A terminal box on an outdoor relay has to stay tight to IP65 under a lid that comes off for wiring, and this seal lies between the two. The box's flat rim measures 69 × 122 mm outside with walls 4.5 mm thick, and at each corner a post for an M5 screw, on 58 × 111 mm centres, widens it to 8 mm inside the screw's centre. The lid has a recess 1.6 mm deep and 68.4 × 121.4 mm, whose corners stay at full height to 4 mm inside each screw's centre and rest on the posts; there is weather from -20 °C and a casting at up to 100 °C, but no oil pressure, and 2,000 are needed a year.

Because the rim and the recess are both flat, a flat seal is enough. It is cut in one piece from 2 mm nitrile sheet with a steel-rule die, so there is no mould to pay for and no joint to leak.

The lid's corners rest on the posts and leave 1.6 mm for the rubber. That squeezes it by 20%, however hard the screws are pulled down.

The band is at least 3.5 mm wide all round. Its inner edge follows the inside of the box and its outer edge lies 1 mm in from the outside, which leaves the rubber about 0.7 mm to spread into along the recess's sides. At each corner it turns inward and passes 4.5 mm inside the screw's centre. The screw holes are then outside the seal and need none of their own. As cut, the rubber lies 0.5 mm clear of the lid's bare corners; squeezed, it spreads by about 0.4 mm on each side and takes up most of that gap.

CAD program (CadQuery, mm):

```python
"""Lid gasket."""

import cadquery as cq

ROOT = 2
GASKET_T = 2
LID_SCREWS = (58, 111)
BOX_R = 5.5
BOX_WALL = 4.5
POST_R = 8
LID_STOP = 4
LID_GASKET = [(BOX_R - 1, LID_STOP + 0.5), (BOX_R - BOX_WALL, POST_R)]  # outer and inner edge
QUARTERS = [(1, 1), (-1, 1), (-1, -1), (1, -1)]
LID_CORNERS = [(i * LID_SCREWS[0] / 2, j * LID_SCREWS[1] / 2) for i, j in QUARTERS]


def outline(*points):
    """A polygon; a point's third number rounds that corner."""
    corners = [p[:2] for p in points]
    sketch = cq.Sketch().polygon(corners + corners[:1])
    for p in points:
        if len(p) == 3:
            corner = cq.selectors.NearestToPointSelector((p[0], p[1], 0))
            sketch = sketch.reset().vertices(corner).fillet(p[2])
    return sketch.reset()


def box_corners(reach, post=None):
    """The box seen from above, so far outside its screws; with post, it passes that far inside them."""
    x, y = LID_CORNERS[0]
    corner = [(x + reach, y + reach, reach)]
    if post:
        corner = [(x + reach, y - post, ROOT), (x - post, y - post, 0.8 * post), (x - post, y + reach, ROOT)]
    return [(i * u, j * v, r) for i, j in QUARTERS for u, v, r in corner[::i * j]]


def box_plan(reach, post=None):
    return outline(*box_corners(reach, post))


opening = cq.Workplane("XY").placeSketch(box_plan(*LID_GASKET[1])).extrude(GASKET_T)
gasket = cq.Workplane("XY").placeSketch(box_plan(*LID_GASKET[0])).extrude(GASKET_T).cut(opening)

result = gasket
```
